- Guides one chromed steel ram of a lift, and ends the lift's upward travel if the limit switch fails.
- Datum: underside of the guide plate, z 0. The plate is aluminium, 12 mm thick, with a 55 mm hole.
- The ram is 44.92 mm in diameter and slides 60 mm at 10 mm/s.
- A 60 mm flange below rises with the ram. It must be stopped with its top face at z −32, where it may push up with 2 kN.
- Above, the lift's top plate comes down to z 44.
- Grease arrives through a drilling in the guide plate at z 6.
- Side load about 110 N; several hundred lifts a day.
- Must be replaceable in the plate. Make 800 a year.

Chromed steel sliding slowly under grease calls for bronze. The bush runs from z −32 to z 26, which makes it 58 mm long on a 45 mm bore and stays 18 mm below the descending top plate.

Its lower end is itself the stop. The 2 kN lands on a ring about 640 mm² in area, 3 MPa. A 62 mm flange, 6 mm thick, carries that push into the plate's underside, so the press fit carries none of it. From above, a circlip in a 52 mm groove keeps the bush from dropping. The fit has only 0.02 mm of grip, enough to locate it and still let it be pressed out.

At mid-plate, a groove outside and one inside, each 3 mm wide and 0.8 mm deep, are joined by a 2.5 mm hole. Grease reaches the ram whichever way the bush is turned. Seat, bore and grooves are turned in one chucking, so they are concentric.

The model, in CadQuery:

```python
"""Guide bush. z = 0 is its lower end, 32 below the guide plate's underside. A light press locates it; its flange and a circlip hold it. Its lower end is the lift's upper stop."""

import cadquery as cq

STROKE, OVERRUN = 60, 2
NUT_Z = 146
NUT_FLANGE_T = 10
RAM_D = 45
BUSH_D, BUSH_FLANGE_D, BUSH_GRIP = 55, 62, 0.02
CLIP_GROOVE_D = 52
CLIP_GROOVE_W = 2.15
BUSH_FLANGE_T, BUSH_TOP = 6, 276
BUSH_Z = NUT_Z + NUT_FLANGE_T + STROKE + OVERRUN
GUIDE_Z, GUIDE_T = 250, 12
GREASE_WAY = 3
GREASE_GROOVE = 0.8
SIDES = (-1, 1)


def turned(*profile):
    """A solid of revolution about z, from its (radius, z) corners."""
    return cq.Workplane("XZ").polyline(profile).close().revolve(360, (0, 0), (0, 1))


BUSH_L, BUSH_NECK = BUSH_TOP - BUSH_Z, GUIDE_Z - BUSH_Z
BUSH_GREASE = [BUSH_NECK + (GUIDE_T + s * GREASE_WAY) / 2 for s in SIDES]
BUSH_CROSS_HOLE = (BUSH_D / 2 - GREASE_GROOVE, 0, BUSH_NECK + GUIDE_T / 2)
BUSH_R, BUSH_GROOVE = (BUSH_D + BUSH_GRIP) / 2, (BUSH_NECK + GUIDE_T, BUSH_NECK + GUIDE_T + CLIP_GROOVE_W)
BUSH_PROFILE = [(RAM_D / 2 + 1, 0), (BUSH_D / 2, 0), (BUSH_D / 2, BUSH_NECK - BUSH_FLANGE_T), (BUSH_FLANGE_D / 2, BUSH_NECK - BUSH_FLANGE_T), (BUSH_FLANGE_D / 2, BUSH_NECK), (BUSH_R, BUSH_NECK),
                (BUSH_R, BUSH_GROOVE[0]), (CLIP_GROOVE_D / 2, BUSH_GROOVE[0]), (CLIP_GROOVE_D / 2, BUSH_GROOVE[1]), (BUSH_R, BUSH_GROOVE[1]),
                (BUSH_R, BUSH_L - 1), (BUSH_D / 2 - 0.5, BUSH_L), (RAM_D / 2 + 1, BUSH_L), (RAM_D / 2, BUSH_L - 1), (RAM_D / 2, 1)]


def ring(bore, outside, low, high):
    return turned((bore / 2, low), (outside / 2, low), (outside / 2, high), (bore / 2, high))


cross_hole = (
    cq.Workplane("YZ", origin=BUSH_CROSS_HOLE)
    .circle((GREASE_WAY - 0.5) / 2)
    .extrude((BUSH_D - RAM_D) / 2, both=True)
)

bush = (
    turned(*BUSH_PROFILE)
    .cut(ring(BUSH_D - 2 * GREASE_GROOVE, BUSH_FLANGE_D, *BUSH_GREASE))
    .cut(ring(RAM_D - 1, RAM_D + 2 * GREASE_GROOVE, *BUSH_GREASE))
    .cut(cross_hole)
)

result = bush
```
